A combat robot needs one rotating outer skin a year, which turns at 600 rpm and passes a 30 kN rim blow to its hub. Heights count from the floor: its top rests on a flat seat at 317 mm, round a 400 mm spigot, over eight M10 studs on a 230 mm radius; its lower edge is welded to a flat ring, 1,070 to 1,110 mm across, whose top is at 28 mm. Machinery inside reaches 205 mm high at 310 mm radius and 165 mm at 395 mm, eight M10 bolts stand square to the slope at 283 mm radius, and a backing sheet is riveted and bolted inside between radii of 310 and 525 mm.

The skin must clear the machinery and carry a blow from rim to top without a weak line. I spin it in one piece from 3 mm S355, so there is no seam, and one former is all the tooling.

A 500 mm flat top, a 43° slope and a short upright skirt of 1,100 mm outside diameter join the two seats and clear everything inside. The bends have 12 mm inner radii.

Rotation stresses the rim by only ρv² = 7,850 × 34.6² = 9 MPa. Spread round the top shoulder, 30 kN gives a peak shear of about 13 MPa. Local denting therefore sets the thickness, and has to be tested.

The opening is 400.6 mm, for an easy fit on the spigot. Stud holes are 12 mm, to forgive the spacing of eight studs at once. Sixteen rows of seven 5.2 mm holes take the backing's rivets; the bolts have 11 mm holes.

The model, in build123d:

```python
"""Cone."""

from math import atan2, cos, degrees, radians, sin, tan
from build123d import *

RIM_D, TOP_D, OPENING_D = 1100, 500, 400.6
RIM_Z, KNEE_Z, TOP_Z = 20, 40, 320
SKIN, SKIN_RADIUS = 3, 12
SLOPE = degrees(atan2(TOP_Z - KNEE_Z, (RIM_D - TOP_D) / 2))
HOOP_T = 8
STUDS = 8
STUD_R = 230
STUD_ANGLE = 40.5
STUD_HOLE = 12
SLOPE_BOLT_R, SLOPE_BOLT_ANGLE = 283, STUD_ANGLE - 180 / STUDS
SEAMS = 4
SEAM_ANGLE = SLOPE_BOLT_ANGLE
SEAM_WASHER_R = 322
RIM_BOLT_R, RIM_BOLT_ANGLE = 505, SEAM_ANGLE + 14
RIVET_ROWS = 16
RIVETS = 7
RIVET_R = 352
RIVET_STEP = 27
RIVET_TWIST = 3.5
RIVET_ANGLE = SEAM_ANGLE - 1.5 * RIVET_TWIST  # the skin has no seam: "seams" are four flat strips welded on outside, the first at SEAM_ANGLE, and each passes midway between two rivets


def polar(r, angle):
    return r * cos(radians(angle)), r * sin(radians(angle))


def circle_of(r, count, start=0):
    return [polar(r, start + 360 * k / count) for k in range(count)]


def outline(points, plane=Plane.XY):
    """A polygon; a third number rounds that corner."""
    with BuildSketch(plane) as sketch:
        with BuildLine():
            Polyline(*[p[:2] for p in points], close=True)
        make_face()
        for radius in {p[2] for p in points if len(p) > 2 and p[2]}:
            corners = [Vector(p[:2]) for p in points if len(p) > 2 and p[2] == radius]
            fillet([v for v in sketch.vertices() if any((Vector(v) - c).length < 1e-4 for c in corners)], radius)
    return sketch.sketch


def sheet_section(path, t, radius):
    """The section of bent sheet in the XZ plane. One face follows the path, the metal lies to its left; radius is the inner one."""
    points = [Vector(p) for p in path]
    ways = [(b - a).normalized() for a, b in zip(points, points[1:])]
    near, far = [], []
    for k, p in enumerate(points):
        a, b = ways[max(k - 1, 0)], ways[min(k, len(ways) - 1)]
        q, turn = p + Vector(-a.Y - b.Y, a.X + b.X) * (t / (1 + a.dot(b))), a.cross(b).Z
        bent = abs(turn) > 1e-6
        near.append((p.X, p.Y, bent * (radius + t * (turn > 0))))
        far.append((q.X, q.Y, bent * (radius + t * (turn < 0))))
    return outline(near + far[::-1], Plane.XZ)


def cone_z(r):
    return TOP_Z - (r - TOP_D / 2) * tan(radians(SLOPE))


def on_slope(r, angle):
    """A place on the cone's outside: z stands square to it, x runs down the slope."""
    return Rot(0, 0, angle) * Pos(r, 0, cone_z(r)) * Rot(0, SLOPE, 0)


def shoulder(depth):
    """The corner between the flat top and the slope, that far under the outside."""
    return TOP_D / 2 - depth * tan(radians(SLOPE / 2)), TOP_Z - depth


KNEE = (RIM_D / 2 - SKIN, KNEE_Z - SKIN * tan(radians(45 - SLOPE / 2)))
CONE_PATH = [(OPENING_D / 2, TOP_Z - SKIN), shoulder(SKIN), KNEE, (KNEE[0], RIM_Z + HOOP_T)]
STUD_PLACES = [Pos(x, y, TOP_Z) for x, y in circle_of(STUD_R, STUDS, STUD_ANGLE)]
SLOPE_BOLT_PLACES = [on_slope(SLOPE_BOLT_R, SLOPE_BOLT_ANGLE + 360 * k / STUDS) for k in range(STUDS)]
RIVET_PLACES = [on_slope(RIVET_R + RIVET_STEP * j, RIVET_ANGLE + 360 * k / RIVET_ROWS + RIVET_TWIST * j) for k in range(RIVET_ROWS) for j in range(RIVETS)]
SEAM_TURNS = [Rot(0, 0, 360 * k / SEAMS) for k in range(SEAMS)]
SEAM_WASHER_PLACES = [turn * on_slope(SEAM_WASHER_R, SEAM_ANGLE) for turn in SEAM_TURNS]
RIM_BOLT_PLACES = [turn * on_slope(RIM_BOLT_R, RIM_BOLT_ANGLE) for turn in SEAM_TURNS]

with BuildPart() as part:
    revolve(sheet_section(CONE_PATH, SKIN, SKIN_RADIUS), Axis.Z)
    with Locations(STUD_PLACES):
        Hole(STUD_HOLE / 2, 10)
    with Locations(SLOPE_BOLT_PLACES + SEAM_WASHER_PLACES + RIM_BOLT_PLACES):
        Hole(5.5, 10)
    with Locations(RIVET_PLACES):
        Hole(2.6, 10)

result = part.part
```
